Upper half of the housing at the end of a drone's arm; it carries the motor. Origin where the rotor's upright axis meets the arm's axis, x outward.

The arm tube, 30 mm across, ends at x = -39 and has a 5.1 mm hole in its top at x = -57. The lower half has a 94 mm round rim and M4 threads at x = -64 and -51, y = ±22.5; a 1 mm foam gasket between the halves is squeezed to 0.7. The motor's base is 46 across and sits at z = 18, with a 27.95 mm pilot 2 mm deep and four M3 threads on a 39 mm circle at 45 degrees. Its shaft end and circlip reach down to z = 13. Its rotating ring, 80 across, starts at z = 20. Three wires in grommets for 6 mm holes in 2 mm wall come down 31.5 out, at -24, 0 and 24 degrees. A controller below reaches z = 7.7.

Thrust is 93 N up, torque 3.3 N m. Spray and washing. 6,000 a year.

The housing must hold the rotor upright, lead heat away and keep spray out. At 6,000 a year I die-cast it in A380 with 2 mm walls, and mill only the motor's seat and the holes.

Under the motor the roof thickens to a 48 mm pad. After a spot face at z = 18 it is 5 mm thick, and the four screws go up through it from inside. A 28 mm recess centres the pilot, and a 19.5 mm way clears shaft and circlip. The recess is 2.2 mm deep, to z = 15.8. At 2 mm, no deeper than the pilot is long, the pilot could bottom before the motor's base sits on the spot face, which must hold it upright and take its heat. The roof ends at 18.5 mm, 1.5 below the turning ring.

Inboard, the bowl runs into half a tube clamp with ears 6 mm thick. About the clamp's middle the thrust makes 93 x 0.055 = 5.1 N m. Over screw rows 13 mm apart that is about 200 N a screw, which an M4 holds at light torque. A cast peg enters the tube's hole, so the rotor cannot be clamped askew.

The rim stops 0.35 mm above the arm's axis, which leaves half of the gasket's gap.

The part in OpenSCAD (millimetres):

```openscad
// Pod top. Carries the motor on a spot face. Its peg enters the tube, so that the rotor's axis stands upright.

$fn = 192;
eps = 0.01;

FOLD_R = 375;
ROTOR_R = 700;
DIE_DRAFT = 3;
ROOT_ROUND = 0.8;
M3_CLEAR = 3.4;
M4_CLEAR = 4.5;
TUBE_D = 30;
TUBE_L = 280;
PEG_D = 5;
PEG_H = 2.2;
PEG_FROM_END = 18;
COLLAR_STOP = 6;
TUBE_END = FOLD_R + COLLAR_STOP + TUBE_L - ROTOR_R;
POD_R = 47;
POD_H = 18.5;
POD_ROOF_R = 45.5;
POD_WALL = 2;
POD_EDGE = 4;
POD_SLIT = 0.7;
TAIL_X = [-71, -30];  // the split clamp on the tube; its screws get threadlocker and 0.5 N m
TAIL_R = 19;
TAIL_W = 56;
TAIL_SCREW_X = [-64, -51];
TAIL_SCREW_Y = 22.5;
TAIL_EAR = 6;
TAIL_CORNER = 6;
PAD_D = 48;
PAD_Z = 13;
SPOT_D = 47;
MOTOR_Z = 18;
PILOT_D = 28;
PILOT_Z = 16;
SHAFT_WAY = 19.5;
PILOT_ROOM = 0.2;  // under the pilot's end, so that the motor's base seats on the spot face
PHASE_R = 31.5;
PHASES = [-24, 0, 24];
PHASE_GROMMET = [4, 6, 9, POD_WALL, 1.8];  // one grommet for each 12 AWG phase wire
HUB_BOLT_R = 19.5;

split = POD_SLIT / 2;
machined = true;

// The pod's drafted bowl as a solid above the split, or what lies a wall inside it.
module pod_bowl(wall = 0, below = 0) {
    slope = (POD_R - POD_ROOF_R) / POD_H;
    inset = wall * norm([1, slope]);
    end = POD_H - wall;
    split_r = POD_R - inset;
    end_r = POD_ROOF_R - inset + wall * slope;
    lean = (split_r - end_r) / (end - split);
    edge = POD_EDGE - wall;
    rotate_extrude()
        hull() {
            polygon([[0, split - below], [split_r + below * lean, split - below], [0, end]]);
            translate([end_r + edge * lean - edge * norm([1, lean]), end - edge])
                circle(r = edge, $fn = 48);
        }
}

// The room of the tube in a pod, with a drafted end.
module pod_seat() {
    rotate([0, 90, 0])
        rotate_extrude()
            polygon([
                [0, TAIL_X[0] - 1], [TUBE_D / 2, TAIL_X[0] - 1],
                [TUBE_D / 2, TUBE_END + 0.5], [0, TUBE_END + 1.5]
            ]);
}

// The ears of the clamp, drafted on all sides.
module ears() {
    hull()
        for (x = [TAIL_X[0] + TAIL_CORNER, -20 - TAIL_CORNER], s = [-1, 1])
            translate([x, s * (TAIL_W / 2 - TAIL_CORNER), split])
                cylinder(r1 = TAIL_CORNER, r2 = TAIL_CORNER - TAIL_EAR * tan(DIE_DRAFT), h = TAIL_EAR);
}

// The clamp's round back, with the fillets at its roots on the ears.
module tail_section() {
    root_z = split + TAIL_EAR + ROOT_ROUND;
    root_y = sqrt(pow(TAIL_R + ROOT_ROUND, 2) - pow(root_z, 2));
    circle(r = TAIL_R);
    for (m = [0, 1])
        mirror([m, 0])
            difference() {
                polygon([[0, 0], [root_y, split], [root_y, root_z]]);
                translate([root_y, root_z]) circle(r = ROOT_ROUND);
            }
}

module tail() {
    draft = (POD_H - split) * tan(DIE_DRAFT);
    intersection() {
        translate([TAIL_X[0] - 1, 0, 0])
            rotate([90, 0, 90])
                linear_extrude(TAIL_X[1] - TAIL_X[0] + 2)
                    tail_section();
        rotate([90, 0, 0])
            linear_extrude(TAIL_W, center = true)
                polygon([
                    [TAIL_X[0], split], [TAIL_X[1], split],
                    [TAIL_X[1] - draft, POD_H], [TAIL_X[0] + draft, POD_H]
                ]);
    }
}

// A bowl with half a tube clamp on its inboard side.
module pod_half() {
    difference() {
        union() {
            ears();
            tail();
            pod_bowl();
        }
        pod_bowl(POD_WALL, below = 1);
        pod_seat();
    }
}

// The motor's pad under the roof, with a fillet at its root.
module pad() {
    draft = 2 * DIE_DRAFT;
    top = POD_H - 1;
    root_z = POD_H - POD_WALL - ROOT_ROUND;
    root_r = PAD_D / 2 - (top - root_z) * tan(draft) + ROOT_ROUND / cos(draft);
    steps = 12;
    rotate_extrude()
        polygon(concat(
            [[0, PAD_Z], [PAD_D / 2 - (top - PAD_Z) * tan(draft), PAD_Z]],
            [for (i = [0 : steps])
                let (a = 180 - draft - i * (90 - draft) / steps)
                [root_r + ROOT_ROUND * cos(a), root_z + ROOT_ROUND * sin(a)]],
            [[root_r, top], [0, top]]
        ));
}

module peg() {
    h = PEG_H + 0.5;
    translate([TUBE_END - PEG_FROM_END, 0, TUBE_D / 2 - PEG_H])
        cylinder(r1 = PEG_D / 2 - h * tan(2 * DIE_DRAFT), r2 = PEG_D / 2, h = h, $fn = 96);
}

module hole(d, z = 0) {
    translate([0, 0, z]) cylinder(d = d, h = POD_H - z + 1);
}

module machining() {
    hole(SPOT_D, MOTOR_Z);
    hole(PILOT_D, PILOT_Z - PILOT_ROOM);
    hole(SHAFT_WAY);
    for (a = [45 : 90 : 315])
        rotate(a) translate([HUB_BOLT_R, 0, 0]) hole(M3_CLEAR, $fn = 96);
    for (a = PHASES)
        rotate(a) translate([PHASE_R, 0, 0]) hole(PHASE_GROMMET[1], $fn = 96);
    for (x = TAIL_SCREW_X, s = [-1, 1])
        translate([x, s * TAIL_SCREW_Y, -eps]) hole(M4_CLEAR, $fn = 96);
}

difference() {
    union() {
        pod_half();
        pad();
        peg();
    }
    if (machined) machining();
}
```
